- Spans an outdoor enclosure under the middle of its roof. It carries the cap to which both roof covers are hinged, and catches the rain that falls between cap and covers.
- Datum: roof centre, top of the side walls.
- The walls' outer faces are 2030 mm apart. Each has two M8 threads, at ±995 mm along the roof and ±124 mm across it.
- The cap is 190 mm wide. Its two sides, 105 mm high, stand on the support and are joined to it along their length.
- Each cover starts 115 mm from the centre, and its lower edge is 50 mm up.
- Baffles on the walls begin 150.5 mm from the centre.
- Two open covers of 52 kg load it with at most 2 x 52 x 9.81 ≈ 1020 N, half at each pair of hinges, ±600 mm along.
- Water must run off outside the walls.
- 80 a year.

Rain enters between 95 and 115 mm from the centre, on both sides of the cap, so the beam under the hinges may as well be the gutter. I fold a 300 mm wide channel with 28 mm sides from 2 mm S235. It is powder-coated after the cap is welded in.

- **Width:** the inner sides stand 148 mm from the centre, 33 mm beyond the covers' edge, and the outside still clears the baffles by 0.5 mm.
- **Sides:** they end 22 mm below the covers' lower edge.
- **Length 2016 mm:** the open ends stop 7 mm inside the walls' outer faces, about where the walls bend down, so water leaves on the outside.
- **Strength:** alone, the channel would see 510 N x 395 mm / 940 mm³ ≈ 214 MPa, close to yield. Welded to the cap's 105 mm sides it becomes a deep box, and 2 mm is enough.

The model, in CadQuery:

```python
"""Roof support. A gutter under the hinges that drains to both sides"""

import cadquery as cq

CLEAR = {3: 3.4, 4: 4.5, 5: 5.5, 8: 9, 10: 11, 12: 13.5, 16: 18}  # clearance holes
LENGTH = 2030
THIN = 2
GUTTER_W, GUTTER_H, GUTTER_L, GUTTER_BOLT_Y = 300, 28, LENGTH - 14, 124
TOP_BOLT_X = LENGTH / 2 - 20


def trough(width, radius):
    """A block on the ground, its long lower edges rounded."""
    block = cq.Workplane("XY").box(GUTTER_L, width, GUTTER_H, centered=(True, True, False))
    return block.edges("|X and <Z").fillet(radius)


gutter = (
    trough(GUTTER_W, 2 * THIN)
    .cut(trough(GUTTER_W - 2 * THIN, THIN).translate((0, 0, THIN)))
    .copyWorkplane(cq.Workplane("XY", origin=(0, 0, THIN)))
    .rarray(2 * TOP_BOLT_X, 2 * GUTTER_BOLT_Y, 2, 2)
    .hole(CLEAR[8])
)

result = gutter
```
